The side plate of a grinding robot's wrist is full of sunk screw heads, with a grease plug in the middle. Left open, they fill with grinding dust, and no key will enter them. They need a lid.

From the joint's axis, with x toward the rear:

- The plate's face is flat, 172 mm wide, from x = −160 to 86. Its rear end is rounded to 85 mm, its front is square.
- Sunk heads lie within 69 mm of the axis, and in a row that reaches x = −150 and 64 mm to either side. All are below the face.
- Three M5 threads, 11 mm deep, at (70, 0), (−100, 60) and (−100, −60).
- The lid must not stand out past the plate's edges, nor more than 8 mm above it, screws included.
- Knocks from castings; sparks.
- Off and on at each greasing.
- 300 a year.

All the heads are below a flat face, so a flat sheet is enough. It is 3 mm mild steel, which takes knocks and sparks that would mark or melt a plastic lid, and it needs no bends.

The outline follows the plate about 5 mm inside its edge: 236 mm long and 162 wide, with an 80 mm radius at the rear and 4 mm corners at the front. A casting that scrapes along the wrist then meets the thick plate first. The sheet still reaches 5 mm past the front row of heads, and 12 mm past the ring round the axis.

Three 5.5 mm holes match the threads. With low button heads the lid stands 5.75 mm above the plate.

The blank is cut by laser, which needs no tool at 300 a year. A vibratory trough takes off the burr, since fitters handle the lid at every greasing, and it is then painted.

CAD program (CadQuery, mm):

```python
"""Yoke cover."""

import cadquery as cq

CLEAR = {3: 3.4, 4: 4.5, 5: 5.5, 6: 6.6, 8: 9, 10: 11, 12: 13.5, 16: 17.5, 20: 22}  # ISO 273

SHEET = 3
J6_SEAT = 160
PLATE_COVER_POINTS = [(70, 0), (-100, -60), (-100, 60)]

corners = [(81, -81), (81, 81), (5 - J6_SEAT, 81), (5 - J6_SEAT, -81)]
points = PLATE_COVER_POINTS
size = 5

cover = (
    cq.Workplane("XY")
    .polyline(corners)
    .close()
    .extrude(SHEET)
    .edges("|Z")
    .edges(">X")
    .fillet(80)
    .edges("|Z")
    .edges("<X")
    .fillet(4)
    .faces(">Z")
    .workplane(origin=(0, 0, SHEET))
    .pushPoints(points)
    .hole(CLEAR[size])
)

result = cover
```
